At the spout of a 10 mL bottle-top dispenser, this tip turns the flow into a clean downward stream and gives the closure cap something to seal on. It fits the lower end of an FEP tube, 4 mm outside and 2.4 mm inside; measured down from that end, the cap's conical seat is 3.37 mm wide at 1.8 mm and 2.81 mm wide at 3.4 mm, with a 5 mm space above it. A brisk dose is 10 mL in 2 s, driven by a 196 mm² piston on which the whole push must stay under 15 N and the outlet valve already takes 6 N, with water, ethanol or bleach at 15 to 40 °C and autoclaving at 121 °C with the cap off; 20,000 tips a year.

The bore sets both stream and hand force. It widens from 1.1 mm at the top to 1.3 mm at the tip. At 5 mL/s the liquid passes the narrow end at 5.3 m/s, which costs about 0.14 bar, or 3 N on the piston. With the valve's 6 N that leaves room under 15 N.

The outside is a 4 mm long cone that matches the cap's seat. It starts at the tube's own 4 mm and ends at 2.6 mm, so the end face is only 0.65 mm wide round the hole and little liquid can hang there.

A spigot, 2.6 mm wide and 4 mm long, is pressed into the tube with 0.2 mm of interference. Its end is tapered to start easily, and the shoulder stops against the tube's end.

FEP is the tube's own material, so both grow alike in the autoclave. The mould parts at the shoulder, which leaves neither the cone nor the spigot with a seam.

The part in CadQuery (millimetres):

```python
"""Jet. Origin on the discharge tube's end."""

import cadquery as cq

PRESS = 0.2
TUBE_D = 4
TUBE_WALL = 0.8
JET_D = 2.6
JET_BORE = 1.3
JET_L = 4

r, spigot_r, bore_r = TUBE_D / 2, TUBE_D / 2 - TUBE_WALL + PRESS / 2, JET_BORE / 2
jet = (
    cq.Workplane("XZ")
    .polyline([
        (bore_r, -JET_L),
        (JET_D / 2, -JET_L),
        (r, 0),
        (spigot_r, 0),
        (spigot_r, JET_L - 0.6),
        (spigot_r - 0.15, JET_L),
        (bore_r - 0.1, JET_L),
    ])
    .close()
    .revolve(360, (0, 0, 0), (0, 1, 0))
)

result = jet
```
